This is the visible surround of a car radio, filling the gap between a flat faceplate and a curved dash. Datum: midway between the two control shafts, on the faceplate's front surface; heights up, depths forward.

- Dash surface: depth −18.5 at height −46.5, 6 at height 0, 16 at height 44.5. Cover its cut-out: 190 wide, heights −42 to 41.
- Faceplate: 177 wide, heights −20 to 27, 2 thick. Behind it a surround projects 2 mm, ±45.7 wide, heights −5.4 to 26.4.
- Buttons pass at ±42.3, down to height −18.4.
- Two M10 bushes at ±65; nuts with 18 mm washers clamp faceplate and bezel together.
- The driver looks down on the dial at 25°.
- Up to 70 °C in the sun; touched daily.
- Tooling without side slides.
- 50,000 a year.

The face has to follow a curve while the faceplate sits flat in a well, which points to a moulding. Black ABS stands 70 °C and takes a grain from the tool.

The face runs parallel to the dash on a 4.5 mm deep rim. At about 200 × 91 mm, the rim laps the cut-out on every side. The well leaves 0.3 mm round the faceplate at its floor and opens forward, so it draws from the mould. Its roof climbs 13.5 mm in 22 mm, or 31.5°, which clears the 25° line of sight.

The floor is 2 mm thick and lies between the washers, with 10.4 mm bush holes. One opening, 95 × 45.8 mm, passes both the dial surround and the buttons. The back is hollowed to keep walls near 2 mm and avoid sink marks. The mould parts along the curved rim, and the face's edges are rounded to 1.6 mm.

The part in FreeCAD (millimetres):

```python
"""Bezel."""

import math

import FreeCAD as App
import Part
from FreeCAD import Vector

AXIS_Z = 46.5  # the shafts above the bezel's lower edge
SHAFT_X = 65
WALL = 2
BEZEL_W, BEZEL_R, BEZEL_RIM = 200, 8, 4.5
BEZEL_ARC = [(-AXIS_Z, -14), (0, 10.5), (44.5, 20.5)]  # height and stand-off of the face that follows the dash
HOOD_TOP, HOOD_DEPTH = 41, 22
FACE_W, FACE_LOW, FACE_TOP = 177, -20, 27
NOSE_W = 93
BUSH_D = 10


def span(x0, x1, y0, y1, radius, z):
    """A rounded rectangle between its edges, as a wire at height z."""
    corners = [
        (x1 - radius, y0 + radius, 270),
        (x1 - radius, y1 - radius, 0),
        (x0 + radius, y1 - radius, 90),
        (x0 + radius, y0 + radius, 180),
    ]
    arcs = [
        Part.ArcOfCircle(
            Part.Circle(Vector(x, y, z), Vector(0, 0, 1), radius), math.radians(angle), math.radians(angle + 90)
        )
        for x, y, angle in corners
    ]
    edges = []
    for i, arc in enumerate(arcs):
        edges.append(Part.LineSegment(arcs[i - 1].EndPoint, arc.StartPoint).toShape())
        edges.append(arc.toShape())
    return Part.Wire(edges)


def behind_bezel_face(depth):
    """All that lies more than depth behind the bezel's curved face, and 20 beyond its edges."""
    x = -BEZEL_W / 2 - 20
    start, middle, end = [Vector(x, v, z - depth) for v, z in BEZEL_ARC]
    arc = Part.Arc(start, middle, end).toShape()
    low = start - arc.tangentAt(arc.FirstParameter) * 20
    top = end + arc.tangentAt(arc.LastParameter) * 20
    back = Part.makePolygon([end, top, Vector(x, top.y, -50), Vector(x, low.y, -50), low, start])
    return Part.Face(Part.Wire([arc] + back.Edges)).extrude(Vector(BEZEL_W + 40, 0, 0))


def bezel_body(inset):
    draft = 45 * math.tan(math.radians(1))
    outlines = [
        span(-BEZEL_W / 2 + i, BEZEL_W / 2 - i, BEZEL_ARC[0][0] + i, BEZEL_ARC[2][0] + 0.6 - i, BEZEL_R - i, z)
        for i, z in ((inset, -20), (inset + draft, 25))
    ]
    return Part.makeLoft(outlines, True, True).common(behind_bezel_face(inset))


def bezel_pocket(grow):
    """The well for the faceplate; its roof rises, so that the dial is seen from above."""
    half, low = FACE_W / 2 + grow, FACE_LOW - grow
    sections = [
        span(-half - gap, half + gap, low - gap, top + grow, 2 + gap + grow, z)
        for z, gap, top in (
            (-WALL - grow, 0.3, FACE_TOP + 0.3),
            (-grow / 4, 0.5, FACE_TOP + 0.5),
            (HOOD_DEPTH - grow / 4, 1.5, HOOD_TOP),
        )
    ]
    return Part.makeLoft(sections, True, True)


bezel = bezel_body(0).cut(bezel_pocket(0))
front_edges = [e for f in bezel.Faces if isinstance(f.Surface, Part.Cylinder) for e in f.Edges]
bezel = bezel.makeFillet(1.6, front_edges)
bezel = bezel.cut(bezel_body(WALL).fuse(behind_bezel_face(BEZEL_RIM)).cut(bezel_pocket(WALL)))

# the openings widen towards the back
draft = 2 * WALL * math.tan(math.radians(0.6))
nose = Part.makeLoft(
    [
        span(-NOSE_W / 2 - 1 - d, NOSE_W / 2 + 1 + d, FACE_LOW + 1 - d, FACE_TOP - 0.2 + d, 1 + d, z)
        for d, z in ((draft, -3 * WALL), (0, -WALL))
    ],
    True,
    True,
)
bezel = bezel.cut(nose)
for x in (-SHAFT_X, SHAFT_X):
    radius = BUSH_D / 2 + 0.2
    bezel = bezel.cut(Part.makeCone(radius, radius + draft, 2 * WALL, Vector(x, 0, -WALL), Vector(0, 0, -1)))

result = bezel
Part.show(result)
```
